Two 10 mm plates swing together about a hip axle, their facing sides 62 mm apart, and each pair is joined by two of these posts. Both plates have 16 mm holes for them, 55 mm from the axle, and must come off for service. A hub of 31 mm radius turns between the plates on that axle. On one post of each pair a rod eye rocks, with a 25 mm bush 12 wide that starts 23.5 from the inner plate's face. It pulls with up to 6.5 kN and must be kept in place along the post. All posts should be the same; 1200 a year.

The post is a short beam with the rod near its middle. 6.5 kN at 29.5 mm in a 62 mm span gives 101 N m, and a solid 25 mm journal takes that at 66 MPa. I turn it from C45.

Each end has a 16 mm spigot, 9.5 long. As the plate is 10 thick, an M10 screw and washer clamp it against the shoulder and not against the spigot. The threads are 27 mm deep, and the inner one stops 4 mm short of the circlip groove, so the two don't weaken the same section.

A 30 mm collar begins 36.1 mm from the inner plate and a circlip sits on the other side. Between them the rod has 0.6 mm of play each way. The collar still clears the hub by 55 - 31 - 15 = 9 mm. The second post of each pair leaves its groove empty, which costs less than keeping two kinds.

CAD program (CadQuery, mm):

```python
"""Yoke post."""

import cadquery as cq

HUB_Y = (-19, 41)
INNER_Y, INNER_T = -30, 10  # the inner plate's far side, and the thickness of both plates
ROD_PLAY = 0.6
RUNNING = 0.03
LEVER_Y = 3.5
LEVER_T = 12
YOKE_Y = HUB_Y[1] + 1
YOKE_POST = 25
YOKE_COLLAR = 30
YOKE_SPIGOT = (16, INNER_T - 0.5)
YOKE_TAP = 27

YOKE_CLIP_Y = LEVER_Y - ROD_PLAY


def yoke_post_profile():
    """z runs from the inner plate to the outer one; the inner plate's facing side is at z = -20."""
    journal, spigot, collar = (YOKE_POST - RUNNING) / 2, YOKE_SPIGOT[0] / 2 - 0.01, YOKE_COLLAR / 2
    inner, step = INNER_Y + INNER_T, LEVER_Y + LEVER_T + ROD_PLAY
    start, end = inner - YOKE_SPIGOT[1], YOKE_Y + YOKE_SPIGOT[1]
    return [(0, start), (spigot - 0.5, start), (spigot, start + 0.5), (spigot, inner), (journal - 0.3, inner), (journal, inner + 0.3),
            (journal, YOKE_CLIP_Y - 1.3), (11.95, YOKE_CLIP_Y - 1.3), (11.95, YOKE_CLIP_Y), (journal, YOKE_CLIP_Y),  # DIN 471 groove
            (journal, step), (collar, step), (collar, YOKE_Y), (spigot, YOKE_Y), (spigot, end - 0.5), (spigot - 0.5, end), (0, end)]


post = (
    cq.Workplane("XZ")
    .polyline(yoke_post_profile())
    .close()
    .revolve(360, (0, 0, 0), (0, 1, 0))
    .faces("<Z").workplane().hole(10, YOKE_TAP)
    .faces(">Z").workplane().hole(10, YOKE_TAP)
)

result = post
```
